Behind the handle of a file drawer, the front is only 0.5 mm steel sheet and would bow when pulled. Design a reinforcement to go inside it; there are two in each cabinet, 120,000 a year.

The front's side flanges have their inner faces 331 mm apart and are firmly joined to the drawer's sides. The handle is held by two M4 screws, 48 mm to each side of the middle, put in from inside the drawer with a driver. Their heads are 8 mm across. The pull is 40 N, shared by both screws. Folders hang from 27 mm behind the front sheet. The drawer is welded, then painted.

The pull should reach the drawer's sides without relying on the thin front. I span the full 331 mm with a shallow tray of 0.8 mm DC01. Its ends turn up and are spot welded to the side flanges, and its web is welded to the front sheet.

The tray is 24 mm wide, so an 8 mm screw head and a driver fit between its long flanges. Those flanges are 17 mm deep and stay 10 mm clear of the folders.

Each screw brings 20 N at 117.5 mm from the end, a moment of 2,350 Nmm. The section has about 1,360 mm⁴, and the flange edges lie 11.7 mm from its neutral axis, so they see 20 MPa. The middle moves about 0.1 mm, which a hand doesn't notice.

The two 4.5 mm holes are pierced with the blank, and the corners are notched so that the four flanges fold without meeting.

The part in OpenSCAD (millimetres):

```openscad
// Handle stiffener.

$fn = 96;

T = 0.5;  // sheet of case and drawers
FRONT_W = 332;
// behind each handle
STIFFENER_T = 0.8;
STIFFENER_W = 24;
STIFFENER_H = 17;
SIDE_X = FRONT_W / 2 - T;
HANDLE_PITCH = 96;
SCREW_HOLE = 4.5;
eps = 0.01;

function arc(centre, r, from, to, steps = $fn / 4) = [
    for (i = [0 : steps])
        let (a = from + (to - from) * i / steps)
        centre + r * [cos(a), sin(a)]
];

// A U of bent sheet, centred and running along y; the inside radius is one thickness.
module channel(span, leg, run, t) {
    s = span / 2;
    left = [-s + 2 * t, 2 * t];
    right = [s - 2 * t, 2 * t];
    rotate([90, 0, 0])
        linear_extrude(height = run, center = true)
            polygon(concat(
                [[-s, leg]],
                arc(left, 2 * t, 180, 270),
                arc(right, 2 * t, 270, 360),
                [[s, leg], [s - t, leg]],
                arc(right, t, 360, 270),
                arc(left, t, 270, 180),
                [[-s + t, leg]]
            ));
}

// A tray with four flanges and notched corners.
module pan(length, width, leg, t = T) {
    // ends
    channel(length, leg, width - 4 * t, t);
    // sides
    rotate([0, 0, 90])
        channel(width, leg, length - 4 * t, t);
}

module handle_holes() {
    for (x = [-HANDLE_PITCH / 2, HANDLE_PITCH / 2])
        translate([x, 0, -eps])
            cylinder(d = SCREW_HOLE, h = STIFFENER_T + 2 * eps);
}

difference() {
    pan(2 * SIDE_X, STIFFENER_W, STIFFENER_H, STIFFENER_T);
    handle_holes();
}
```
